Two posts run across the body of a walking toy and carry its legs. Each post is to be put together by hand from two identical pieces, and this is that piece. Four per kit make 80,000 a year, from the same 2.5 mm sheet stock (2.3 to 2.7 as received) as the rest.

From the middle of the post outward, the same on both sides:

- 0 to 9.4 mm: free space between the side plates, which the post must hold apart. Keep within 13 mm across. At the rear post the tail, a 2.5 mm sheet on the centre plane, stands astride the post in a notch of that width. Two claws in the notch, 10 mm apart, must hook on the post's upright arms, just ahead of them, to lock the tail in.
- 9.4 to 11.9: side plate, with a cross-shaped socket for a piece 10 wide.
- 11.9 to 14.4: a ring, socket for 8 wide.
- 15.2 to 18.4: a leg 2.5 thick swings or slides here in a round-ended opening 8.9 across.
- 18.4 to 20.9: a cap, socket for 6.5 wide. It must not squeeze the leg.

With a rear foot held in mid-stroke and the motor stalled, the leg pushes on its post with about 9 N.

Two flat strips halved into a cross make a post without turning and without a second stock. Each is laser-cut from 2.5 mm plywood and painted.

The steps do the spacing. The strip is 12 mm wide over the middle 18.8, so its shoulders hold the side plates apart. There the upright strip also catches the tail's claws, by 1 mm at each edge. It narrows to 10 in the plates, to 8 as far as 18.4 mm out, and to 6.5 in the caps. The cap stops on that last shoulder, which leaves the leg its end play. The leg runs on the cross's corners, which lie on a circle of 8.4 mm, so it has 0.5 mm of play.

A slit 2.75 mm wide runs from one end to the middle, with a flared mouth and crush nibs for thin sheet. The weakest place is just outside the plate, where the slit leaves two prongs 2.6 mm wide. Even if one prong took the whole load with the leg against the cap, 9 N x 5.25 mm = 47 N·mm on 2.9 mm³ is about 16 MPa, which plywood stands. The overall length of 42.8 mm leaves 0.5 mm showing beyond each cap.

The model, in CadQuery:

```python
"""Post half."""

from math import copysign
import cadquery as cq

T = 2.5  # plywood, 2.3 to 2.7 as bought
GRIP = 0.08  # the nibs' tips are so much closer together than T: they pinch a sheet over 2.42 and leave a thinner one a little play
SLIP = 0.25  # every slot is so much wider than the sheet
NIB_R, NIB_IN = 0.5, 1  # crush nibs steady the sheet in a pushed slot and give way to a thick one
RUN = 0.5  # play of a bearing of wood on wood
LEAD_IN = 0.4  # chamfer on tabs, steps and the mouths of slits
MOTOR_W = 18.8
BAY = MOTOR_W / 2  # side plate; the motor is clamped between the two
FLANK = BAY + T  # rings and rubbing strips
STRIP_H = 3.3  # height of the rubbing strips on the side plate, which keep the leg off the ring
LEG_Y = FLANK + STRIP_H + 0.2
CAP_Y = LEG_Y + T + RUN  # the caps' seat leaves the legs end play in the thickest sheet, painted
POST_MIDDLE, POST_SEAT, POST_JOURNAL, POST_END = 12, 10, 8, 6.5
POST_L = 2 * (CAP_Y + T + 0.5)


def add_nibs(body, places):
    """A pair of crush nibs at each of these places along a slot."""
    points = [(x, side * ((T - GRIP) / 2 + NIB_R)) for x in places for side in (-1, 1)]
    return body.union(cq.Workplane("XY").pushPoints(points).circle(NIB_R).extrude(T))


def cut_slit(body, mouth, end):
    """A slit along x for the sheet, flared at its mouth, with nibs near both ends."""
    half, inward = (T + SLIP) / 2, copysign(1, end - mouth)
    throat = mouth + inward * LEAD_IN
    edge = [(mouth, half + LEAD_IN), (throat, half), (end, half)]
    corners = edge + [(x, -side) for x, side in edge[::-1]]
    body = body.cut(cq.Workplane("XY").polyline(corners).close().extrude(T))
    return add_nibs(body, (throat + inward * NIB_IN, end - inward * NIB_IN))


def tab(length, width):
    """A rectangle with a lead-in at each corner."""
    return (
        cq.Workplane("XY")
        .box(length, width, T, centered=(True, True, False))
        .edges("|Z")
        .chamfer(LEAD_IN)
    )


half = (
    cq.Workplane("XY")
    .box(2 * BAY, POST_MIDDLE, T, centered=(True, True, False))
    .union(tab(2 * FLANK, POST_SEAT))
    .union(tab(2 * CAP_Y, POST_JOURNAL))
    .union(tab(POST_L, POST_END))
)
half = cut_slit(half, POST_L / 2, 0)

result = half
```
